- Keeps spilled drinks from running in round a robot's sloping touchscreen.
- Datum: middle of the screen's glass, in its plane, mm.
- Screen body: 176 x 110 with R4 corners; its front face is 4 below the glass surface.
- The glass, 154 x 86, rises from that face through the gasket.
- Head cover: 3 thick, flush with the glass, with a window of about 155 x 89 round it. The gap between cover and screen body is therefore 1.0.
- The screen is screwed in place before the cover is lowered over it, so the gasket must stay on the screen by itself.
- It should press lightly: the cover is thin and must not bulge.
- Wiped daily with a damp cloth.
- One robot takes one; 3,000 are needed a year.

A 1.0 mm gap that varies with the fit of cover and screen calls for something soft. Soft closed-cell foam 1.5 mm thick is squeezed to two thirds; open-cell foam would soak up the drink and let it through. It still touches if the gap opens by a few tenths, and it does not push the cover outward as solid rubber would.

The outside is 174 x 108 mm, 1 mm inside the screen body all round, so slightly crooked placing leaves no foam hanging over the edge. The opening is 158 x 90 mm and clears the glass by 2 mm on every side. Squeezed foam can spread a little without creeping up beside the glass.

That leaves a frame 8 mm wide at the sides and 9 mm at top and bottom. It is wide enough to stick to the screen and to handle without tearing.

A flat frame of one thickness is cut from self-adhesive sheet on a steel-rule die, in one stroke.

The model, in OpenSCAD:

```openscad
// Screen gasket. Foam frame, squeezed to two thirds between screen and head cover.
//
// Drawn unsqueezed. z = 0 is the front face of the screen body, 4 mm below the datum in the glass surface; z points out of the screen.

$fn = 96;

SCREEN_SIZE = [154, 86];
SCREEN_BODY = [176, 110];
GASKET_T = 1.5;
eps = 0.01;

// A centred rectangle with rounded corners, its edges moved in by inset.
module oblong(size, radius, inset = 0) {
    offset(r = radius - inset)
        offset(delta = -radius)
            square(size, center = true);
}

// Extrudes an outline from z0 to z1.
module pad(z0, z1) {
    translate([0, 0, z0])
        linear_extrude(height = z1 - z0)
            children();
}

module gasket() {
    difference() {
        pad(0, GASKET_T) oblong(SCREEN_BODY, 4, inset = 1);
        pad(-eps, GASKET_T + eps) oblong(SCREEN_SIZE, 1, inset = -2);
    }
}

gasket();
```
